Crossbar in the body frame of a pond figure. It joins both sides of one hoop-shaped rib to the central backbone, and a removable cover rests on it.

- Datum: middle of the backbone's top face. The backbone is a steel tube 50 mm wide.
- The crossbar lies on that face, square to the tube.
- The rib is Ø8 steel rod. At the height of the face its inner sides are 611 mm apart, and they lean outward going up, at 31° from vertical.
- The cover's two rails, each 20 mm wide, rest on the crossbar 269 mm to either side of the middle.
- Worst load: a person leans on one flank and puts 150 N down on one rail.
- Just above pond water, always damp.
- One per figure, 24 a year.

A length of Ø12 mild steel rod does this job: sawn, welded to tube and rib, and painted with the frame.

The rail is 269 − 25 = 244 mm out from the tube's edge. If the crossbar takes the whole hand alone, 150 N × 244 mm / 170 mm³ = 216 MPa, just under the 235 MPa yield. Ø10 rod would reach 373 MPa and stay bent. The rib and the rail share some of the load, but I do not count on it.

Both ends are mitred at 31°, so they meet the leaning rib along their full height and leave no wedge to fill with weld. The length is 618.4 mm on the rod's axis, 6 mm above the tube's face, and is longest along the top. A round bar also gives each rail a clean line to rest on. Water still clings in the thin gaps beside that line, so the paint on bar and rail must be whole there before the cover goes on.

The model, in build123d:

```python
"""Trunk spoke 1, the crossbar. The origin is the middle of one end, z runs along the bar and x points up; the brief's datum lies at x = -6, z = 309.2."""

import math
from build123d import *

def polar(r, degrees):
    return Vector(r * math.cos(math.radians(degrees)), r * math.sin(math.radians(degrees)))


HOOP_ROWS = [(270, 345, 138, 182), (370, 370, 152, 202), (470, 382, 160, 214), (570, 380, 161, 218), (670, 358, 152, 210), (770, 318, 141, 194), (870, 266, 124, 172)]
ROOM_SIDES = [(0, -1, -90), (0.59, -0.78, -61), (1, 0, -31), (1, 0, 45), (0.58, 0.75, 65), (0, 1, 90)]  # each flat of the room inside the body, which the rib lines: a point on it, in shares of the row, and its normal
POST = (50, 3)
TUBE, TUBE_Z = (40, 3), -30  # other tubes of the frame, which lie across the backbone's top face, and the height of their middle
SPINE_Z = TUBE_Z - TUBE[0] / 2 - POST[0] / 2
CAGE_ROD = 8
SPOKE_D = 12
SPOKE_Z = SPINE_Z + POST[0] / 2 + SPOKE_D / 2


def room_outline(row, inset=0):
    """The corners of the body's room at one row, from the right of its floor round to the left."""
    x, wide, high, deep = row
    sides = [(polar(1, turn), polar(1, turn).dot(Vector(y * wide, z * (high if z > 0 else deep))) - inset) for y, z, turn in ROOM_SIDES]
    right = [Vector(x, (p * b.Y - q * a.Y) / a.cross(b).Z, (q * a.X - p * b.X) / a.cross(b).Z) for (a, p), (b, q) in zip(sides, sides[1:])]
    return right + [Vector(x, -p.Y, p.Z) for p in right[::-1]]


def bar(d, length, wall=0, start=0, end=0):
    """Round bar or tube along z; start and end are mitres toward x."""
    with BuildPart() as part:
        with BuildSketch(Plane.XY.offset(-d)):
            Circle(d / 2)
            if wall:
                Circle(d / 2 - wall, mode=Mode.SUBTRACT)
        extrude(amount=length + 2 * d)
        split(bisect_by=Plane((0, 0, 0), z_dir=(-math.tan(math.radians(start)), 0, 1)))
        split(bisect_by=Plane((0, 0, length), z_dir=(math.tan(math.radians(end)), 0, -1)))
    return part.part


def spoke_length(k):
    low, side = room_outline(HOOP_ROWS[k], CAGE_ROD)[1:3]
    return math.floor(20 * (low.Y + (side.Y - low.Y) * (SPOKE_Z - low.Z) / (side.Z - low.Z))) / 10


k = 0

mitre = ROOM_SIDES[2][2]

result = bar(SPOKE_D, spoke_length(k), start=mitre, end=-mitre)
```
